Two lower fins steady an underwater vehicle and hold ballast low. Each stands 45° below the horizontal on a flooded tail. Datum: the tail's front seam on the axis; z aft, r outward.
- Skin: radius 115 to z 154, then curving in to 98 at z 259. It has a slot 10.3 wide, z 49 to 219.
- Inside, two 8 mm frames at z 54 to 62 and 206 to 214 have mortises 10.3 wide, open from r 71.5 to 92. They close on the fin from both ends. Nothing may reach inside r 71.5.
- Ballast: two steel halves, 0.85 kg together, clamp the blade with M6 screws at r 275, z 174 and 230. They are made for 10 mm between them.
- Blade area outside the skin: at least 300 cm².
- Worst load: 250 N upward at the ballast when set down on deck at 2 g.
- Must not catch a thin tether.
- 80 a year.

Slot, mortises and ballast all ask for a flat 10 mm blade, so it is routed from ABS sheet. The edges are rounded to 4 mm from both sides.

Set down on deck, 250 N at 45° puts 177 N across the blade, 160 mm outside the skin. That is 28 N·m on a tongue 144 long and 10 thick: 28,000 / 2,400 = 12 MPa, well within ABS.

The tongue passes the slot and ends at r 72. At its inner end a tenon projects 8 mm forward and aft into the frames' mortises, so the fin is held without screws. The tenons' inside corners are relieved with 5 mm holes, since a router leaves a radius there.

The leading edge sweeps back from z 12 at the skin to z 124 at the tip, with a 100 mm radius between, so a tether slides off. The tip is at r 303, and the blade has about 360 cm² outside the skin.

CAD program (build123d, mm):

```python
"""Lower fin."""

import math
from build123d import *

HULL_R = 115
TAIL_SEAM = 1286
LAND = 1  # the tail's skin starts this far behind its front seam
TAIL_END, TAIL_END_R, TAIL_KNEE, TAIL_SWEEP = 1584, 82, 1510, 330
FIN_T, FIN_TIP, FIN_FRONT, FIN_KNEE, FIN_BACK, FIN_EDGE = 10, 303, 1298, 1410, 1545, 4
TONGUE = (1340, 1500)
TONGUE_R = 72
TENON_R = 92
FIN_FRAME_T = 8
TAIL_FLOAT = (TONGUE[0] + FIN_FRAME_T - TAIL_SEAM, TONGUE[1] - FIN_FRAME_T - TAIL_SEAM)
WEIGHT_STATION = 1427
WEIGHT_SPAN = 275
WEIGHT_SCREWS = (33, 89)
CLEAR = {3: 3.4, 4: 4.5, 5: 5.5, 6: 6.6}  # ISO 273, medium
CUT = Mode.SUBTRACT
DOWN = (Align.CENTER, Align.CENTER, Align.MAX)
UPWARD = Rot(-90, 0, 0)


def outline(points, plane=Plane.XZ):
    """A sketch through corners (u, v), or (u, v, radius) where they are rounded."""
    with BuildSketch(plane) as sketch:
        with BuildLine():
            Polyline([p[:2] for p in points], close=True)
        make_face()
        for u, v, radius in (p for p in points if len(p) == 3):
            fillet(sketch.vertices().sort_by_distance((u, v, 0))[0], radius)
    return sketch.sketch


def panel(u0, u1, v0, v1, radius=0, plane=Plane.XY):
    return outline([(u, v, radius) if radius else (u, v) for u, v in ((u0, v0), (u1, v0), (u1, v1), (u0, v1))], plane)


def drilled(places, d, depth, above=0.2):
    with Locations(*[place * Pos(0, 0, above) for place in places]):
        Cylinder(d / 2, depth + above, align=DOWN, mode=CUT)


def tail_section(inset=0.0, start=LAND):
    """Half the section of the fairing's skin, moved in by inset."""
    slope = math.atan2(HULL_R - TAIL_END_R, TAIL_END - TAIL_KNEE)
    knee, end = TAIL_KNEE - TAIL_SEAM - inset * math.tan(slope / 2), TAIL_END - TAIL_SEAM - inset
    return outline([(0, start), (HULL_R - inset, start), (HULL_R - inset, knee, TAIL_SWEEP - inset), (HULL_R - inset - (end - knee) * math.tan(slope), end, 11 - inset), (0, end)])


def fin_planform():
    """The blade, drawn on into the fairing."""
    root = TONGUE_R - 10
    front = FIN_FRONT - (HULL_R - root) * (FIN_KNEE - FIN_FRONT) / (FIN_TIP - HULL_R)
    return outline([(root, front - TAIL_SEAM, 5), (FIN_TIP, FIN_KNEE - TAIL_SEAM, 100), (FIN_TIP, FIN_BACK - TAIL_SEAM, 4.5), (root, FIN_BACK - TAIL_SEAM, 5)])


weighted = True

tongue = panel(TONGUE_R, HULL_R + 1, *TAIL_FLOAT, plane=Plane.XZ) + panel(TONGUE_R, TENON_R, *(z - TAIL_SEAM for z in TONGUE), 2, Plane.XZ)
with BuildPart() as part:
    extrude(fin_planform(), FIN_T / 2, both=True)
    fillet([edge for face in part.faces().filter_by(Axis.Y) for edge in face.edges()], FIN_EDGE)
    extrude(tail_section(start=-50) - tongue, FIN_T, both=True, mode=CUT)
    drilled([Pos(TENON_R, FIN_T / 2, z) * UPWARD for z in TAIL_FLOAT], 5, FIN_T)  # corner reliefs
    if weighted:
        drilled([Pos(WEIGHT_SPAN, FIN_T / 2, WEIGHT_STATION - TAIL_SEAM + z) * UPWARD for z in WEIGHT_SCREWS], CLEAR[6], FIN_T)

result = part.part
```
